Two skids carry a toy quadcopter on the ground and leave room for a camera under its belly. The datum is the belly's outer face, midway between one skid's two sockets.

- Sockets: 49 mm apart, 8 mm deep, 4.5 mm across at the inner rim, which is open to the inside of the shell.
- Free height inside: 13 mm above the belly face.
- Each socket has a keyway on its outboard side, reaching 3 mm from the socket's axis, 1.2 mm wide and 2.8 mm deep.
- The ground lies 34 mm below the belly.
- The runner should stand outboard of the sockets, for a wider stance.
- Fitted from outside without tools, and impossible to fit leaning inward.
- Landing load: 11 N upward on the runner, below one socket.
- 200,000 a year, one shape for both sides.

A landing asks for some spring and the sockets ask for a snap, so the skid is one PP moulding. It is a closed loop about 67 mm long, with a tie bar just under the belly. The bar is 3.4 x 2.4 mm with rounded edges. The loop leans outward by 6.6 mm, and the runner's middle is raised 1.5 mm so that it stands on its ends.

Each foot bears on the belly with a 6.4 mm disc. Above it, a 4.4 mm peg is solid for 2.6 mm and then split. Its barbs sit 8.25 mm up, 0.25 mm past the rim, so they can click in. They bite 0.35 mm a side. The legs are 1.6 mm thick and D-shaped, with the round face 0.93 mm from the neutral axis. The barbs' corners, 1.5 mm to either side of their middle, pass the rim only when the legs bend 0.45 mm. Over 5.65 mm that strains the round face 3 x 0.93 x 0.45 / 5.65² = 3.9 per cent, which PP takes. But the tips, 2.1 mm higher, then move 0.7 mm each, and the 1.2 mm slit leaves them only 0.6 mm: they meet before the barbs are through, and the skid goes in only by force. The slit must be 1.6 mm wide.

A key on each root fits the outboard keyway only. Sag under 11 N is estimated at 3 mm, to be tested.

The model, in CadQuery:

```python
"""Skid. The origin is on the ground below the craft's centre, with z up: the belly's outer face is at z = 34, and the sockets are at x = 20.6."""

import cadquery as cq

BELLY = 34
FOOT, FOOT_D = (20.6, 24.5), 6.4
SKID_PEG, SKID_BARB, SKID_SLIT, SKID_ROOT = (4.4, 8), 0.4, 1.2, 2.6  # a peg that snaps in from outside, split only above its solid root
SKID_ROOM = 0.25  # between the socket's rim and the barbs with the foot seated, so that they always click in
SKID_KEY = (2.9, 1)  # reach and width of the key on that root, which lets a skid in only when it leans outward
SKID_X, SKID_SECTION, TIE_Z = 27.2, (3.4, 2.4), 31.4
SKID_TOE, SKID_STEP, SKID_ARCH = 34, 22.8, 1.5


def block(x0, x1, y0, y1, z0, z1):
    return cq.Workplane("XY").box(abs(x1 - x0), abs(y1 - y0), abs(z1 - z0), centered=False).translate((min(x0, x1), min(y0, y1), min(z0, z1)))


SKID_SOCKET_TOP = BELLY + SKID_PEG[1]


def skid_x(z):
    """The skid leans out from its feet."""
    return FOOT[0] + (SKID_X - FOOT[0]) * (TIE_Z - z) / (TIE_Z - SKID_SECTION[1] / 2)


width, thick = SKID_SECTION
half = [(FOOT[1], TIE_Z), (SKID_TOE, thick / 2), (SKID_STEP + 1.5, thick / 2), (SKID_STEP - 1.5, thick / 2 + SKID_ARCH)]
slab = (
    cq.Workplane("XZ")
    .polyline([(skid_x(z) + side * width / 2, z) for side, z in ((-1, -2), (1, -2), (1, BELLY + 2), (-1, BELLY + 2))])
    .close()
    .extrude(SKID_TOE + 5, both=True)
)

# its barbs go in on a 20 degree ramp and lock square on the socket's rim
r, top = SKID_PEG[0] / 2, SKID_SOCKET_TOP + SKID_ROOM
peg = (
    cq.Workplane("XZ")
    .polyline([
        (0, BELLY - 4.2), (1, BELLY - 4.2), (FOOT_D / 2, BELLY - 0.8), (FOOT_D / 2, BELLY),
        (r, BELLY), (r, top), (r + SKID_BARB, top), (r + SKID_BARB, top + 0.3), (r - 0.25, top + 2.1), (0, top + 2.1),
    ])
    .close()
    .revolve(360, (0, 0, 0), (0, 1, 0))
    .cut(block(-3, 3, -SKID_SLIT / 2, SKID_SLIT / 2, BELLY + SKID_ROOT, top + 3))
)
for side in (1, -1):
    peg = peg.cut(block(side * 1.5, side * 3, -3, 3, top - 1.5, top + 3))
peg = peg.union(block(0, SKID_KEY[0], -SKID_KEY[1] / 2, SKID_KEY[1] / 2, BELLY, BELLY + SKID_ROOT))

loop = cq.Wire.makePolygon([cq.Vector(0, y, z) for y, z in half + [(-y, z) for y, z in half[::-1]]], close=True)
for (y, z), radius in zip(half, (2.2, 4, 3, 3)):
    corners = [v for v in loop.Vertices() if abs(abs(v.Y) - y) < 1e-4 and abs(v.Z - z) < 1e-4]
    loop = loop.fillet2D(radius, corners)
outer, inner = (loop.offset2D(grow)[0] for grow in (thick / 2, -thick / 2))

skid = (
    cq.Workplane(obj=cq.Solid.extrudeLinear(outer, [inner], cq.Vector(SKID_X + 5, 0, 0)))
    .intersect(slab)
    .faces("%PLANE")
    .filter(lambda f: abs(f.normalAt().x) > 0.9)
    .edges()
    .fillet(0.85)
)
for side in (1, -1):
    skid = skid.union(peg.translate((FOOT[0], side * FOOT[1], 0)))

result = skid
```
